Two RF output straps, each 25 mm wide, come in from opposite sides and end face to face at mid-depth in the duct between an RF matching unit's tunnel roof and its base plate, and a full-length screen must stand between them with at least 8 mm of air to each. With x from the unit's centre, y rearward from mid-depth and z from the cover's outer face, the straps end at x -12.5 and x -38.5 with their undersides at z 153.5; the roof's top is at z 140, steps up to z 163 in front of y -118, and has M4 screws from below at x -15.5, y ±45 and ±105. The base plate is at z 180, touched through a spring finger strip that clips on a 2 mm edge and bridges 2.5 mm, and at both ends rails leave room up to z 178 and y ±142; 300 are needed a year, for moving clean-room air at 15 to 40 °C.

The screen carries no load beyond the push of the finger strip, so the strip's clip sets the thickness: 2 mm sheet, in aluminium 5052-H32, laser-cut and folded once.

It stands midway between the straps, at x -25.5, with 12 mm of air on either side. The top edge is at z 177.5. That gives the fingers their 2.5 mm gap and lets both ends pass under the rails with 0.5 mm to spare. A rigid edge made to touch the plate would meet it only at its high spots, while the fingers make contact along the strip.

At the front the lower edge jumps to z 163.5 to clear the roof's step by 0.5 mm, so the screen still reaches almost to the panel.

The foot is folded over at the bottom and holds four M4 clinch nuts for the screws from below. It passes under one strap with 11.5 mm of air. A conversion coat keeps foot and edge conductive.

The part in FreeCAD (millimetres):

```python
"""Partition."""

import math

import FreeCAD as App
import Part
from FreeCAD import Vector

DEPTH = 292
HEIGHT = 185
SHEET = 2
PLATE = 5
FLANGE = 18
BACK = DEPTH / 2
CEILING = HEIGHT - PLATE
BEND = 2 * SHEET
CLINCH = {3: 4.2, 4: 5.4}  # holes for self-clinching nuts and standoffs
ROOF_Z = 140
LIP_Z = 163
PARTITION_Y, PARTITION_GAP = 118, 2.5
POST_XS = (0, -51)

PARTITION_X = sum(POST_XS) / 2
PARTITION_FOOT = [Vector(PARTITION_X + 10, y, ROOF_Z - SHEET) for y in (-105, -45, 45, 105)]


def holes(places, diameter, depth=2 * PLATE):
    return [Part.makeCylinder(diameter / 2, depth, place) for place in places]


def section(left, right, top, tip, y):
    """The upright sheet, a square bend of inside radius SHEET and its leg."""

    def point(x, z):
        return Vector(x, y, z)

    def line(start, finish):
        return Part.LineSegment(start, finish).toShape()

    x, z = left + BEND, ROOF_Z + BEND
    inner, outer = SHEET * math.sqrt(0.5), BEND * math.sqrt(0.5)
    return Part.Face(Part.Wire([
        line(point(x, ROOF_Z), point(tip, ROOF_Z)),
        line(point(tip, ROOF_Z), point(tip, ROOF_Z + SHEET)),
        line(point(tip, ROOF_Z + SHEET), point(x, ROOF_Z + SHEET)),
        Part.Arc(point(x, ROOF_Z + SHEET), point(x - inner, z - inner), point(right, z)).toShape(),
        line(point(right, z), point(right, top)),
        line(point(right, top), point(left, top)),
        line(point(left, top), point(left, z)),
        Part.Arc(point(left, z), point(x - outer, z - outer), point(x, ROOF_Z)).toShape(),
    ]))


left, right, top, end = PARTITION_X - SHEET / 2, PARTITION_X + SHEET / 2, CEILING - PARTITION_GAP, BACK - 2 * SHEET - 0.5
partition = section(left, right, top, left + FLANGE + 0.5, -PARTITION_Y).extrude(Vector(0, PARTITION_Y + end, 0))
lip = Part.makeBox(SHEET, end, top - LIP_Z - 0.5, Vector(left, -end, LIP_Z + 0.5))
partition = partition.fuse(lip).removeSplitter()
partition = partition.cut(holes(PARTITION_FOOT, CLINCH[4]))

result = partition
Part.show(result)
```
